This part holds a drive tray's hand lever shut until a button is pressed, and must let the lever snap in by itself. It turns on an upright 2.5 mm pin, the datum, in a room 10.6 mm high. The lever's pawl, 7.7 mm high, closes rearward and reaches in from the right: its edge ends 0.65 mm left of the pin's axis, and its front face stops 9.45 mm forward. The button moves 2.5 mm rearward and has a notch, 2.65 mm wide and 4.4 mm high, whose middle is 11 mm to the left and about 1.3 mm forward at rest. A spring behind the button returns both, until the catch's tail rests on the bezel, the moulding that holds the pin. The tail passes through a slot in a wall of the bezel, 4.6 to 5.8 mm to the left; the slot's front end, about 4.4 mm high, is 2.65 mm forward and is the stop. Someone may pull the latched lever with 50 N, nearly all of which arrives at the pawl. Release is wanted well before the button's stop. Plastics must be V-0.

The button moves rearward but the hold on the pawl must open sideways, so the catch is a bell crank. Its tail ends in a round knob, 2.5 mm across, that can roll in the button's notch. The hook stands 9.5 mm forward and laps the pawl by 1.3 mm, which takes 1.3 × 11 / 9.5 ≈ 1.5 mm at the knob. With 0.15 mm of play in the notch, it is free by about 1.7 mm of the 2.5 mm stroke.

The holding face is square, so a pull does not cam it open. A 35 degree ramp in front lets the closing pawl push the hook aside. Only 0.3 mm of land lies between them, so the lever is either latched or pops out.

Under 50 N the hook's arm, 1.9 × 4 mm and about 1.85 mm beside the load, sees 93 / 2.4 + 50 / 7.6 ≈ 45 MPa. Nylon 6 with 30% glass, V0, takes that. It is moulded in a plain two-part tool, with a hub 10.3 mm high to keep it upright on the pin.

The part in CadQuery (millimetres):

```python
"""Catch. Bell crank: the button pushes its tail in, and its ramped hook swings off the lever's pawl."""

import math
import cadquery as cq

DRAFT, PLAY, ROOT_R = 0.5, 0.2, 0.3
TRAVEL = 2.5
CATCH_H = 4
CATCH_HUB = 2.45
KNOB, KNOB_R, NECK = (-11, TRAVEL / 2), 1.25, 0.85  # the end of its tail, in the button's notch
REST_Y = KNOB[1] + KNOB_R + 0.15  # the tail's edge that rests on the bezel
HOOK_Y, HOOK_LAP, HOOK_ARM, LAND, RAMP = 9.5, 1.3, 1.9, 0.3, 35
LEVER_H = 10.3
PIN_D = 2.5

tip, inner = HOOK_LAP / 2, -HOOK_LAP / 2 - 0.25
outer, nose = inner - HOOK_ARM, HOOK_Y + LAND + (tip - inner) / math.tan(math.radians(RAMP))
# where the tail's lower edge, which runs on into the hub, passes below the hook's inner side
low = -CATCH_HUB + PLAY + inner / KNOB[0] * (KNOB[1] - NECK + CATCH_HUB - PLAY)

# tail and hook arm
arm = (
    cq.Workplane("XY")
    .moveTo(inner, low)
    .lineTo(inner, HOOK_Y - ROOT_R)
    .tangentArcPoint((ROOT_R, ROOT_R))
    .lineTo(tip, HOOK_Y)
    .lineTo(tip, HOOK_Y + LAND)
    .lineTo(inner, nose)
    .lineTo(inner - 1, nose)
    .lineTo(outer, HOOK_Y + 1)
    .lineTo(outer, REST_Y + ROOT_R)
    .tangentArcPoint((-ROOT_R, -ROOT_R))
    .lineTo(KNOB[0] + 3.5, REST_Y)
    .lineTo(KNOB[0], KNOB[1] + NECK)
    .lineTo(KNOB[0], KNOB[1] - NECK)
    .close()
    .extrude(CATCH_H / 2, taper=DRAFT)
)
# shoulder between the hub and the hook arm
shoulder = (
    cq.Workplane("XY")
    .polyline([(0, 0), (0, REST_Y + 2), (2 * inner, REST_Y + 4), (2 * inner, 0)])
    .close()
    .extrude(CATCH_H / 2, taper=DRAFT)
)
knob = cq.Workplane("XY").moveTo(*KNOB).circle(KNOB_R).extrude(CATCH_H / 2, taper=DRAFT)
hub = cq.Workplane("XY").circle(CATCH_HUB).extrude(LEVER_H / 2, taper=DRAFT)
pin_hole = cq.Workplane("XY").circle((PIN_D + PLAY) / 2).extrude(LEVER_H, both=True)

result = (
    arm.union(shoulder)
    .union(knob)
    .union(hub)
    .mirror("XY", union=True)
    .cut(pin_hole)
)
```
